- Carries a suction nozzle in a placement head; it floats on air, lifts and turns. 300 a year.
- Runs in a bore of 13.5 mm, 80 mm long. Raised, its front face is flush with the bore's front; it moves 12 mm forwards from there and turns endlessly.
- Positions along the bore, from its front: air at 5 bar enters by a 1.2 mm hole at 57; a 2 mm hole at 34 leads to open air.
- A plug 11.44 mm across and 2.5 long closes the front; another, 11.44 by 3 long, closes the rear, its shoulder 82 mm behind the front plug's front face. Both are bonded in.
- A 3 mm tube runs along the axis.
- Side load 0.5 N; torque up to 4.2 mN m. Every gram is lifted and spun.
- The shop's finest drill is 0.4 mm.

The spindle must be light and keep an even gap, so it is turned from 6061-T6, hard anodised and only then ground to 13.47 mm. It weighs about 9 g; steel would be 25 g.

Air has to find its way in at any height. With the spindle 12 mm forward, the supply hole faces the point 69 mm from the spindle's front instead of 57. A groove from 54 to 72 mm covers both, and a 2 mm hole in its middle leads the air inside. A vent groove from 31 to 49 mm does the same for the open port, so the long front land can breathe out at both ends.

Two rows of six 0.4 mm holes, at 16 and 78 mm, feed the front and rear lands and stay inside the bore over the whole stroke. The wall is 0.8 mm under the grooves. The plug seats are 11.5 mm, with room for adhesive, since a press fit would swell the ground lands.

The model, in FreeCAD:

```python
"""Air spindle."""

import math
import FreeCAD as App
import Part
from FreeCAD import Vector

LEAD = 0.3
BORE = 13.5
SPINDLE_L, SPINDLE_BORE, RELIEF_D = 82, 11, 12.6
SPINDLE_D = BORE - 0.03
RELIEFS = ((31, 49), (54, 72))  # vent groove, supply groove: the long front land is open to the air at both ends
PLUG_D, STEM_PLUG, FINGER_PLUG = 11.5, 2.5, 3
INLET_Z, INLET_D, INLET_ANGLE = 63, 2, 270
NOZZLE_ROWS, NOZZLES = (16, 78), 6  # the front land bears 13 N and the rear one 3 N at half the gap
NOZZLE_D = 0.4


def polar(r, angle):
    return r * math.cos(math.radians(angle)), r * math.sin(math.radians(angle))


def half_section(*corners):
    """The face of a turned piece, from corners (diameter, z) or (diameter, z, chamfer)."""
    points = [Vector(c[0] / 2, 0, c[1]) for c in corners]
    outline = []
    for k, corner in enumerate(corners):
        here = points[k]
        if len(corner) == 3:
            for other in (points[k - 1], points[(k + 1) % len(points)]):
                outline.append(here + (other - here).normalize() * corner[2])
        else:
            outline.append(here)
    return Part.Face(Part.makePolygon(outline + outline[:1]))


def radial_hole(d, r, z, angle=0, depth=3):
    """A drill of diameter d that starts at radius r and runs towards the axis."""
    return Part.makeCylinder(d / 2, depth, Vector(*polar(r, angle), z), Vector(*polar(-1, angle), 0))


lands = [corner for a, b in RELIEFS for corner in ((SPINDLE_D, a), (RELIEF_D, a), (RELIEF_D, b), (SPINDLE_D, b))]
rear_seat = SPINDLE_L - FINGER_PLUG - 0.5
section = half_section((SPINDLE_BORE, STEM_PLUG), (PLUG_D, STEM_PLUG), (PLUG_D, 0, LEAD), (SPINDLE_D, 0, 0.4), *lands,
                       (SPINDLE_D, SPINDLE_L, 0.4), (PLUG_D, SPINDLE_L, LEAD), (PLUG_D, rear_seat), (SPINDLE_BORE, rear_seat))
spindle = section.revolve(Vector(0, 0, 0), Vector(0, 0, 1), 360)
holes = [radial_hole(INLET_D, BORE / 2, INLET_Z, INLET_ANGLE)]
holes += [radial_hole(NOZZLE_D, BORE / 2, z, k * 360 / NOZZLES) for z in NOZZLE_ROWS for k in range(NOZZLES)]
spindle = spindle.cut(holes)

result = spindle
Part.show(result)
```
